The deck is the left part of the base's top and carries several units. It meets steel frame members left, front and rear, 240 mm apart in depth, tops flush. From the front left corner, x runs right and y back. Held by screws from below: rear rail, M5, x 145, 245, 395, y 120.9; cabinet, M5, x 15, 145, y 225. From above: patch station, M5, x 279, 359, y 186.8. Hanging underneath: valve block, M4, at 266/85 and 354/135; six M3 cable clips; width unit, M5, x 176, 216, y 8.5, 143.5. Its 8 mm post slides at x 196, y 1 to 128. Seal cylinders move in x 51–125, from before the deck to y 148. Lines pass at 80/220 and 410/200 (30 mm), and 145/170 (M25 gland). 100 N can act 209 mm before the width unit's front screws. Dry room; 150 a year.

Much of the left half bolts to this plate, so I make it the mounting face itself: one flat piece of S235, 435 × 240 × 5 mm, laser-cut and welded in along three edges.

The 5 mm comes from the screws. An M5 thread gets six turns in it, against three in 2.5 mm sheet, and the width unit's countersinks are 3.1 mm deep. That unit is tipped by the load on the table: 100 × 209 / 135 = 155 N up at its rear screws and 255 N down at the front ones, which sit 8.5 mm from the welded front edge.

The post's slot is 10 mm wide, 1 mm clear on each side, and 130 mm long. It and the 74 mm cylinder window are open to the front, since the post comes within 1 mm of that edge and the cylinder passes it. Rail and cabinet get 6 mm holes for M5, which take up the frame's welding error. The screw holes are drilled after welding, and the plate is powder-coated with the frame.

CAD program (OpenSCAD, mm):

```openscad
// Deck. Its top is z = 0, and the origin lies 545 to the right of its front left corner and 110 behind it.

$fn = 96;
eps = 0.01;

CLEARANCE = 5.5;  // M5
WIDE_CLEARANCE = 6;  // M5, where a screw must make up for the welded frame's tolerance
BASE_L = 1150;
BASE_W = 300;
BASE_FRONT = -140;
BASE_END = BASE_L / 2;
BASE_Y = BASE_FRONT + BASE_W / 2;
BEAM_FLANGE = 30;
OPENING = BASE_W - 2 * BEAM_FLANGE;
DECK_T = 5;
DECK_X = [BEAM_FLANGE - BASE_END, -110];
WINDOW_X = [-494, -420];  // for the seal cylinders
WINDOW_Y = [-127, 38];
DECK_PORTS = [[-465, 110], [-135, 90]];  // for cables and air tubes
HOSE_GLAND_AT = [-400, 60];
DECK_PORT_D = 30;
LOOM_CLIPS = [[-297, -35], [-297, 32], [-350, 78]];
REED_CLIPS = [[-200, 106], [-330, 106]];
TRUNK_CLIP = [-412, 84];
MANIFOLD_AT = [-235, 0];
MANIFOLD_SCREWS = [[-44, -25], [44, 25]];
TAPE_W = 24;
TAPE_RANGE = [8, 88];
HOLE_Y = -1.75;
POCKET_Y = HOLE_Y - 11.5;
REAR_FACE = -3.1;
RAIL_SCREW_Y = 14;
SPACER_X = [-400, -300, -150];
WIDTH_RANGE = [TAPE_RANGE[0] - TAPE_W, TAPE_RANGE[1] - TAPE_W];
WIDTH_X = -349;
CARRIAGE_Y = [-30, 10];
POST_BACK = 2;
SLOT_W = 10;
SLOT_END = POST_BACK - WIDTH_RANGE[0] + 2;
WIDTH_BLOCK_T = 15;
WIDTH_BLOCK_SCREWS = [-20, 20];
WIDTH_FRONT = CARRIAGE_Y[0] - WIDTH_RANGE[1];  // the blocks' inner faces are the stops
WIDTH_BACK = CARRIAGE_Y[1] - WIDTH_RANGE[0];
WIDTH_BLOCK_Y = [WIDTH_FRONT - WIDTH_BLOCK_T / 2, WIDTH_BACK + WIDTH_BLOCK_T / 2];
PUNCH_X = -237;
HEAD_SLOTS = [-29, 51];
HEAD_SLOT_Y = 90;
CAB_X = -515;
CAB_Y = 92;
LEAD_GLAND_D = 25;
CAB_SCREW_X = [-15, 115];
CAB_SCREW_Y = 23;  // the front pair goes in from under the deck

function about(size, middle = 0) = [middle - size / 2, middle + size / 2];

// A rectangle between the given edges.
module patch(us, vs) {
    translate([us[0], vs[0]])
        square([us[1] - us[0], vs[1] - vs[0]]);
}

// Drilled, reamed or, at a thread's major diameter, tapped holes through the deck.
module holes(d, points) {
    for (p = points)
        translate([p[0], p[1], -DECK_T - eps])
            cylinder(h = DECK_T + 2 * eps, d = d);
}

module countersunk(m, clearance, points) {
    holes(clearance, points);
    for (p = points)
        translate([p[0], p[1], -0.62 * m])
            cylinder(h = 0.62 * m + eps, d1 = m, d2 = 2.24 * m + 2 * eps);
}

// The carriage's slot and the holes of both blocks, in a plate whose top is z = 0.
module width_unit_seat(x, slot_w) {
    translate([0, 0, -DECK_T - eps])
        linear_extrude(DECK_T + 2 * eps)
            patch(about(slot_w, x), [BASE_FRONT, SLOT_END]);
    countersunk(5, CLEARANCE, [for (dx = WIDTH_BLOCK_SCREWS, y = WIDTH_BLOCK_Y) [x + dx, y]]);
}

module deck_outline() {
    difference() {
        patch(DECK_X, about(OPENING, BASE_Y));
        offset(r = 5) offset(delta = -5)
            patch(WINDOW_X, WINDOW_Y);
        for (p = DECK_PORTS)
            translate(p) circle(d = DECK_PORT_D);
        translate(HOSE_GLAND_AT)
            circle(r = LEAD_GLAND_D / 2 + 0.25);
    }
}

module deck() {
    difference() {
        translate([0, 0, -DECK_T])
            linear_extrude(DECK_T) deck_outline();

        width_unit_seat(WIDTH_X, SLOT_W);
        holes(WIDE_CLEARANCE, [for (x = SPACER_X) [x, REAR_FACE + RAIL_SCREW_Y]]);
        holes(WIDE_CLEARANCE, [for (x = CAB_SCREW_X) [CAB_X + x, CAB_Y + CAB_SCREW_Y]]);

        // Taps
        holes(5, [for (x = HEAD_SLOTS) [PUNCH_X + x, POCKET_Y + HEAD_SLOT_Y]]);
        holes(4, [for (p = MANIFOLD_SCREWS) MANIFOLD_AT + p]);
        holes(3, concat(LOOM_CLIPS, REED_CLIPS, [TRUNK_CLIP]));
    }
}

deck();
```
